The outer shell of a toy pony's left hind leg holds the drive; 100,000 a year. x runs left from the middle plane, y back from the rear axle, z up from the floor.

- Motor: 20 over its rounds, 15 over its flats (top and bottom), nose 6. Axis at (y 0, z 29.5), front face at x 64.3. It goes in from the inner side with a 5.75 pinion on its shaft.
- Gears: outside x 68.15, on 2 mm pins at (0, 22.5), knurled to 2.2, and (7.8, 26.9), plain.
- Gear cup: 33.8 inside, rim at x 67.2, 2.2 screws at (-12.1, 29.6) and (-0.1, 8.5), seats at x 76.6.
- Body: seat at x 29, hexagon socket 5.54 across at its mouth and 5.41 at its end, 6 deep, at (1, 108.5); screw socket 6.3 wide, 2 deep, at (-0.3, 99).
- Inner cover: joint at x 46.5, going to 42 at z 95 and out to 60 round the heel. 2.6 screws at (-5, 61) and (-3, 14), seats at x 44.5 and 52. Its flat lies on the body's seat, with holes in line with the body's two sockets: 5.8 at the hexagon, 6.4 at the screw.

A pulled wheel loads the hexagon with 307 N.

Gear centres decide this piece. Motor hole and both pin seats are formed in one wall of one moulding, so their distances come from a single tool and not from assembly. It is injection moulded in ABS, drawn along the axle, with 1.8 walls.

The motor's nose sits in a 6.15 hole, which also lets the 5.75 pinion through. Ribs 1.3 thick stand 0.12 off the can's rounds and flats. They hold its first 4 mm and keep it from turning.

The axle pin's seat is 1.98 and straight over most of the knurl. The plain pin slides into 2.05, since the gear cup shuts it in.

On the body side, a 5.5 peg with a 2.5 core is pressed into the hexagon and carries 307 N at 16 MPa in shear, since the cover's 5.8 hole holds it right at the seat. A 6 mm post beside it takes the screw and ends 0.1 short of its socket's floor, so the leg itself is clamped on the seat.

The part in build123d (millimetres):

```python
"""Left hind leg."""

import math
from bisect import bisect
from functools import cache
from build123d import *

LIMB_WALL = 1.8
DRAFT = 0.6
RIB, POCKET_RIB = 1.1, 1.3
FAIRNESS = 0.06  # how closely a skin follows its sections
BEYOND = 50  # bosses and ribs run on this far, and end where they meet the wall
BIG = dict(d=2.6, pilot=2.15, clear=2.9, boss=5.4, well=5.4, tube=8.0, head=4.9, high=2.16)
SMALL = dict(d=2.2, pilot=1.8, clear=2.5, boss=4.6, well=4.6, tube=7.0, head=4.2, high=1.83)
WHEELBASE = 115
WHEEL_D = 45
AXLE_Z = WHEEL_D / 2
FORELEG = [
    (9, 2, 2, 0, 0), (15, -12, 17, 10.5, 8.5), (26, -14.5, 25, 13.5, 10.5), (40, -11, 27, 14, 11), (55, -11, 25, 13.5, 11.5),
    (68, -12.5, 21, 13, 12), (84, -9, 23.5, 12, 12.5), (100, -2, 28, 12, 11.5), (112, 6, 26, 9.5, 7.5), (117, 16.5, 16.5, 0, 0),
]
HIND_LEG = [
    (9, -2, -2, 0, 0), (15, -13, 14, 10.5, 8.5), (26, -15, 22, 13.5, 10), (40, -15, 24, 13.5, 10), (55, -18.5, 19, 13, 11),
    (68, -22, 12.5, 12.5, 12), (84, -20, 11.5, 13.5, 11.5), (100, -15, 14.5, 16, 10.5), (112, -9.5, 12, 13.5, 7), (117.5, 1.5, 1.5, 0, 0),
]
LEG_FULLNESS = 2.4
LEG_SEAM = [(-5, 46.5), (40, 46.5), (68, 44.5), (95, 42), (125, 36.5)]  # z, x
SEAM_STEP, SEAM_STEP_SLANT = [(-60, 60), (-8, 60), (8, 35)], 42  # the seam steps out round the heel: distance above the axle along the slant, x
ANKLE_BEND = [(0, 44.5, 66, 0), (1, 45, 56, 4), (2, 45.5, 46, 14), (3, 46.5, 38.5, 28), (4, 49, 32.5, 43), (5, 53, 27, 59), (6, 60, 23.3, 77), (7, 68.5, AXLE_Z, 90)]
DRUM_D, DRUM_END, DRUM_TAPER, HEEL = 38.4, 67.2, 0.025, (34, 56)
LEGS = {
    "front": dict(rows=FORELEG, y=0, seat=33, recess=((14.5, 103), (6, 80)), peg=(15, 108), post=(12.5, 98.5), cores=(47, 51), wires=(10, 88.5),
                  screws=[(3.5, 61, 44.5, 55), (-3, 14, 52, 66)]),
    "rear": dict(rows=HIND_LEG, y=WHEELBASE, seat=29, recess=((0.5, 103), (-4, 88)), peg=(1, 108.5), post=(-0.3, 99), cores=(46, 50), wires=(-1.5, 89),
                 screws=[(-5, 61, 44.5, 54.5), (-3, 14, 52, 66)]),
}
PEG_D = 5.5
POST_D = 6
PEG_CORE = 2.5
PEG_REACH = 6
POST_REACH = 2
POST_NIP = 0.1  # the post ends short of its socket's floor, so that the screw draws the leg's flat onto the seat
MOTOR_ROUND = 20
MOTOR_FLATS = 15
MOTOR_NOSE = 6
MOTOR_FACE = 64.3
MOTOR_RISE = 7
MODULE = 0.5
PINION = 9
LAY_WHEEL = 24
AXLE_WHEEL = 27
GEAR_STEP = 3.15
GEAR_PLAY = 0.15
PIN_D = 2
PIN_PLAY = 0.05
LAY_PIN_X = 65.7
AXLE_PIN_X = 65.2
KNURL_BORE = 1.98
DECK_X = 68
CARRIER_D = 36.4
CARRIER_WALL = 1.3
CARRIER_SCREW_R, CARRIER_SCREW_ANGLE, CARRIER_SEAT = 14, 120, 76.6
GEAR_X = [DECK_X + GEAR_PLAY + k * GEAR_STEP for k in range(4)]
MESH_CLOSER = 0.05  # under load the gears ride 0.1 apart on their pins; so set, a tooth pair is always in mesh
LAY_R, MOTOR_MESH = (MODULE * (PINION + wheel) / 2 - MESH_CLOSER for wheel in (AXLE_WHEEL, LAY_WHEEL))
LAY_ANGLE = math.degrees(math.asin((LAY_R**2 + MOTOR_RISE**2 - MOTOR_MESH**2) / (2 * LAY_R * MOTOR_RISE)))


def tan(degrees):
    return math.tan(math.radians(degrees))


def polar(r, degrees):
    return r * math.cos(math.radians(degrees)), r * math.sin(math.radians(degrees))


def between(table, s):
    """The value at s on straight lines through the table's points."""
    k = min(max(bisect([row[0] for row in table], s), 1), len(table) - 1)
    (a, p), (b, q) = table[k - 1], table[k]
    return p + (q - p) * min(max((s - a) / (b - a), 0), 1)


class Fair:
    """Fair curves through rows of sizes. An end that is shut closes as a dome."""

    def __init__(self, rows, shut=(False, False)):
        self.rows, self.shut, self.span = rows, shut, (-shut[0], shut[1])
        self.t = [self.angle(row[0]) for row in rows]
        steps = [b - a for a, b in zip(self.t, self.t[1:])]
        rates = [[(q - p) / h for p, q in zip(a, b)] for a, b, h in zip(rows, rows[1:], steps)]
        self.bend = [[0] * len(rows[0]) for _ in rows]
        for _ in range(40):
            for k in range(1, len(rows) - 1):
                g, h = steps[k - 1], steps[k]
                self.bend[k] = [(6 * (q - p) - g * a - h * b) / (2 * (g + h)) for p, q, a, b in zip(rates[k - 1], rates[k], self.bend[k - 1], self.bend[k + 1])]

    def angle(self, s):
        share = min(max((s - self.rows[0][0]) / (self.rows[-1][0] - self.rows[0][0]), 0), 1)
        return math.acos(-self.span[0] - (self.span[1] - self.span[0]) * share) if any(self.shut) else share

    def __call__(self, s):
        t = self.angle(s)
        k = min(bisect(self.t, t), len(self.t) - 1)
        h = self.t[k] - self.t[k - 1]
        u = (t - self.t[k - 1]) / h
        return [p + (q - p) * u - h * h * u * (1 - u) * ((2 - u) * a + (1 + u) * b) / 6 for p, q, a, b in zip(self.rows[k - 1], self.rows[k], self.bend[k - 1], self.bend[k])][1:]

    def stations(self, count, tip=0.035):
        a, b = self.t[0] + tip * self.shut[0], self.t[-1] - tip * self.shut[1]
        turns = [a + (b - a) * k / (count - 1) for k in range(count)]
        shares = [(-math.cos(t) - self.span[0]) / (self.span[1] - self.span[0]) for t in turns] if any(self.shut) else turns
        return [self.rows[0][0] + (self.rows[-1][0] - self.rows[0][0]) * share for share in shares]


def oval(half, low, high, below=2, above=None, mid=None, hollow=0, count=48):
    """Points round a section. Fullness 2 is an ellipse; hollow dents it on both upper diagonals."""
    mid, points = (low + high) / 2 if mid is None else mid, []
    for k in range(count):
        c, s = polar(1, 360 * k / count)
        n = above if s > 0 and above else below
        r = (abs(c) ** n + abs(s) ** n) ** (-1 / n) * (1 - hollow * math.exp(-(((math.degrees(math.atan2(s, abs(c))) - 50) / 22) ** 2)))
        points.append((half * r * c, mid + r * s * (high - mid if s > 0 else mid - low)))
    return points


def skin(rings, inset=0):
    """A smooth solid through rings of points, or the one that lies so far inside it."""
    count, last = len(rings[0]), len(rings) - 1
    centre = lambda ring: sum(ring, Vector()) / count
    normal = lambda i, j: (rings[i][(j + 1) % count] - rings[i][j - 1]).cross(rings[min(i + 1, last)][j] - rings[max(i - 1, 0)][j]).normalized()
    way = math.copysign(inset, normal(last // 2, 0).dot(rings[last // 2][0] - centre(rings[last // 2])) * inset)
    moved = [[p - normal(i, j) * way for j, p in enumerate(ring)] for i, ring in enumerate(rings)]
    for i in (0, last):  # flat ends
        axis, middle = (rings[i][0] - rings[i][count // 2]).cross(rings[i][count // 4] - rings[i][3 * count // 4]).normalized(), centre(moved[i])
        moved[i] = [p - axis * axis.dot(p - middle) for p in moved[i]]
    side = Face.make_surface_from_array_of_points([ring + ring[:1] for ring in moved], FAIRNESS, min_deg=3)
    rims = sorted(side.edges(), key=lambda edge: (edge @ 0 - edge @ 1).length)[:2]
    return Solid(Shell([side, *(Face(Wire(rim)) for rim in rims)]))


def spun(plane, profile):
    """A solid of revolution about the plane's normal, from (radius, height) corners."""
    return plane * Solid.revolve(Face(Wire.make_polygon([(r, 0, z) for r, z in profile])), 360, Axis.Z)


def boss(plane, at, d, length=BEYOND, draft=DRAFT, lead=0):
    """A round boss or core pin that widens from its free end, which lies on the plane."""
    way = math.copysign(1, length)
    tip = [(d / 2 - lead, 0), (d / 2, way * lead)] if lead else [(d / 2, 0)]
    return spun(plane * Pos(*at), [(0, 0), *tip, (d / 2 + (abs(length) - lead) * tan(draft), length), (0, length)])


def bore(plane, at, d, depth, lead=0.3, draft=DRAFT):
    """A cored hole with a lead-in at its mouth, which lies on the plane. A seat that grips has no draft."""
    way = math.copysign(1, depth)
    return spun(plane * Pos(*at), [(0, -way * 0.2), (d / 2 + lead + 0.2, -way * 0.2), (d / 2, way * lead), (d / 2 - (abs(depth) - lead) * tan(draft), depth), (0, depth)])


def rib(plane, a, b, length=BEYOND, thick=RIB, draft=DRAFT):
    """A rib from a to b that thickens from its free edge, which lies on the plane."""
    a, b, grow = plane.from_local_coords(a), plane.from_local_coords(b), abs(length) * tan(draft)
    along, up = (b - a).normalized(), plane.z_dir * math.copysign(1, length)
    long, across = (b - a).length, along.cross(up)
    return Solid.make_wedge(long, abs(length), thick, -grow, -grow, long + grow, thick + grow, Plane(a - across * thick / 2, along, across))


def prism(corners, direction):
    return Solid.extrude(Face(Wire.make_polygon(corners)), direction)


def side_plane(x):
    return Plane.YZ.offset(x)


def shell(outside, hollow):
    """A moulded shell: its outer body less the room that the core forms."""
    with BuildPart() as piece:
        add(outside)
        add(hollow, mode=Mode.SUBTRACT)
    return piece.part


def leg_seam(y, z):
    across, up = polar(1, 90 - SEAM_STEP_SLANT)
    return max(between(LEG_SEAM, z), between(SEAM_STEP, y * across + (z - AXLE_Z) * up))


@cache
def leg_rings(end):
    """Sections of the shank, which fan round the ankle, where it blends into the drum."""
    rows, bend, n = Fair(LEGS[end]["rows"], (True, True)), Fair(ANKLE_BEND), LEG_FULLNESS

    def outside(x, y, z):
        front, rear, inner, outer = rows(z)
        u, v = x - between(LEG_SEAM, z), y - (front + rear) / 2
        full = (abs(u / max(outer if u > 0 else inner, 0.01)) ** n + abs(2 * v / max(rear - front, 0.01)) ** n) ** (1 / n)
        shank = math.hypot(u, v) * (1 - 1 / max(full, 1e-6)) + 2 * max(LEGS[end]["rows"][0][0] - z, 0)
        seam, r = leg_seam(y, z), DRUM_D / 2
        heel = max(min(seam, HEEL[1]) - x, 0) / (min(seam, HEEL[1]) - HEEL[0])
        drum = r * ((math.hypot(y, z - AXLE_Z) / r) ** 2.2 + heel**2.2) ** (1 / 2.2) - r + DRUM_TAPER * abs(x - seam)
        blend = min(max((z - AXLE_Z + 0.8 * y) / 3, 1), 5)
        return min(shank, drum) - max(blend - abs(shank - drum), 0) ** 2 / (4 * blend)

    def ring(x, y, z, tilt):
        points, (c, s) = [], polar(1, tilt)
        for u, v in oval(1, -1, 1):
            near, far = 0, 32
            for _ in range(18):
                r = (near + far) / 2
                near, far = (near, r) if outside(x + r * u * c, y + r * v, z + r * u * s) > 0 else (r, far)
            points.append(Vector(x + r * u * c, y + r * v, z + r * u * s))
        return points

    middle = lambda z: (rows(z)[0] + rows(z)[1]) / 2
    shank = [ring(between(LEG_SEAM, z), middle(z), z, 0) for z in rows.stations(72)[::-1] if z > ANKLE_BEND[0][2] + 1]
    ankle = [ring(x, middle(z) * math.cos(math.radians(tilt)), z, tilt) for x, z, tilt in map(bend, bend.stations(37))]
    return shank + ankle


@cache
def leg_skin(end, inset=0):
    return skin(leg_rings(end), inset)


@cache
def cover_zone():
    """All that lies on the cover's side of a leg's seam."""
    across, up = polar(1, 90 - SEAM_STEP_SLANT)
    along = Vector(0, up, -across)
    step = [Vector(x, q * across, AXLE_Z + q * up) - along * 60 for q, x in [*SEAM_STEP, (SEAM_STEP[-1][0], 0), (SEAM_STEP[0][0], 0)]]
    with BuildPart() as zone:
        add(prism([(x, -80, z) for z, x in [(-60, LEG_SEAM[0][1]), *LEG_SEAM[1:], (160, LEG_SEAM[-1][1]), (160, -10), (-60, -10)]], (0, 160, 0)))
        add(prism(step, along * 120))
    return zone.part


LAY_AT = Vector(polar(LAY_R, LAY_ANGLE)) + Vector(0, AXLE_Z)
MOTOR_AT = Vector(0, AXLE_Z + MOTOR_RISE)
AXLE_AT = Vector(0, AXLE_Z)
CARRIER_SCREWS = [Vector(polar(CARRIER_SCREW_R, LAY_ANGLE + way * CARRIER_SCREW_ANGLE)) + AXLE_AT for way in (1, -1)]


def leg_posts(end):
    """Peg and screw post: the plane of the free end, place, diameter, hole and its depth."""
    leg = LEGS[end]
    sizes = ((leg["seat"] - PEG_REACH, leg["peg"], PEG_D, PEG_CORE), (leg["seat"] - POST_REACH + POST_NIP, leg["post"], POST_D, BIG["pilot"]))
    return [(side_plane(x), at, d, hole, floor - x) for (x, at, d, hole), floor in zip(sizes, leg["cores"])]


@cache
def leg_outside(end):
    """The leg's skin with the deck that carries the gears."""
    with BuildPart() as part:
        add(leg_skin(end))
        split(bisect_by=side_plane(DRUM_END), keep=Keep.BOTTOM)
        add(boss(side_plane(DECK_X), AXLE_AT, CARRIER_D - 2 * CARRIER_WALL - 0.2, -1, lead=0.3))  # pilot for the carrier
        add([boss(side_plane(CARRIER_SEAT), at, SMALL["boss"], DECK_X - CARRIER_SEAT - 0.5) for at in CARRIER_SCREWS])
        add(boss(side_plane(GEAR_X[1] - GEAR_PLAY), AXLE_AT, 4.2, -3.5))
        add([bore(side_plane(CARRIER_SEAT), at, SMALL["pilot"], DECK_X - CARRIER_SEAT) for at in CARRIER_SCREWS], mode=Mode.SUBTRACT)
        mouth = GEAR_X[1] - GEAR_PLAY  # the axle pin's seat is straight where it grips, and has draft beyond
        add(spun(side_plane(0) * Pos(*AXLE_AT), [(0, mouth), (KNURL_BORE / 2 + 0.2, mouth), (KNURL_BORE / 2, mouth - 0.2), (KNURL_BORE / 2, DRUM_END), (KNURL_BORE / 2 - 0.025, AXLE_PIN_X), (0, AXLE_PIN_X)]), mode=Mode.SUBTRACT)
        if end == "rear":
            add(bore(side_plane(DECK_X), LAY_AT, PIN_D + PIN_PLAY, LAY_PIN_X - DECK_X, 0.3, 0), mode=Mode.SUBTRACT)
            add(boss(side_plane(MOTOR_FACE - 0.1), MOTOR_AT, MOTOR_NOSE + 0.15, DECK_X - MOTOR_FACE + 0.2), mode=Mode.SUBTRACT)
        add([boss(plane, at, d, PEG_REACH + 5, lead=0.4) - bore(plane, at, hole, PEG_REACH + 7) for plane, at, d, hole, _ in leg_posts(end)])
    return part.part


@cache
def leg_hollow(end):
    """The room in the outer shell, less its posts and ribs."""
    leg, wall_x = LEGS[end], DECK_X - LIMB_WALL
    with BuildPart() as room:
        add(leg_skin(end, LIMB_WALL))
        split(bisect_by=side_plane(wall_x), keep=Keep.BOTTOM)
        add(cover_zone())
        add([boss(plane, at, d, lead=0.4) for plane, at, d, *_ in leg_posts(end)], mode=Mode.SUBTRACT)
        add(boss(side_plane(MOTOR_FACE), AXLE_AT, 6, 3), mode=Mode.SUBTRACT)  # deepens the axle pin's seat
        add(rib(side_plane(between(LEG_SEAM, leg["post"][1]) + 0.5), leg["peg"], leg["post"], thick=POCKET_RIB), mode=Mode.SUBTRACT)  # web at the root of the posts
        add([boss(side_plane(x), (y, z), BIG["boss"], lead=0.3) for y, z, x, _ in leg["screws"]], mode=Mode.SUBTRACT)
        if end == "rear":  # the motor's pocket
            ribs, z, side, flats = side_plane(MOTOR_FACE - 4), MOTOR_AT.Y, MOTOR_ROUND / 2 + 0.12, MOTOR_FLATS / 2 + 0.12
            floor_z = z - flats - POCKET_RIB / 2
            add([boss(side_plane(MOTOR_FACE), MOTOR_AT, MOTOR_NOSE + 3.4, 3), boss(side_plane(LAY_PIN_X - 1), LAY_AT, 4.6, 2)], mode=Mode.SUBTRACT)
            add([rib(ribs, (way * side, z), (way * DRUM_D / 2, z), 7, POCKET_RIB) for way in (1, -1)], mode=Mode.SUBTRACT)
            add([rib(ribs, (-5, floor_z), (5, floor_z), 7, POCKET_RIB), rib(ribs, (0, z + flats), (0, z + flats + 5), 7, POCKET_RIB)], mode=Mode.SUBTRACT)
        add([bore(side_plane(x), (y, z), BIG["pilot"], floor - x) for y, z, x, floor in leg["screws"]])
        add([bore(plane, at, hole, depth) for plane, at, _, hole, depth in leg_posts(end)])
    return room.part


@cache
def leg_shell(end):
    return shell(leg_outside(end), leg_hollow(end))


result = leg_shell('rear')
```
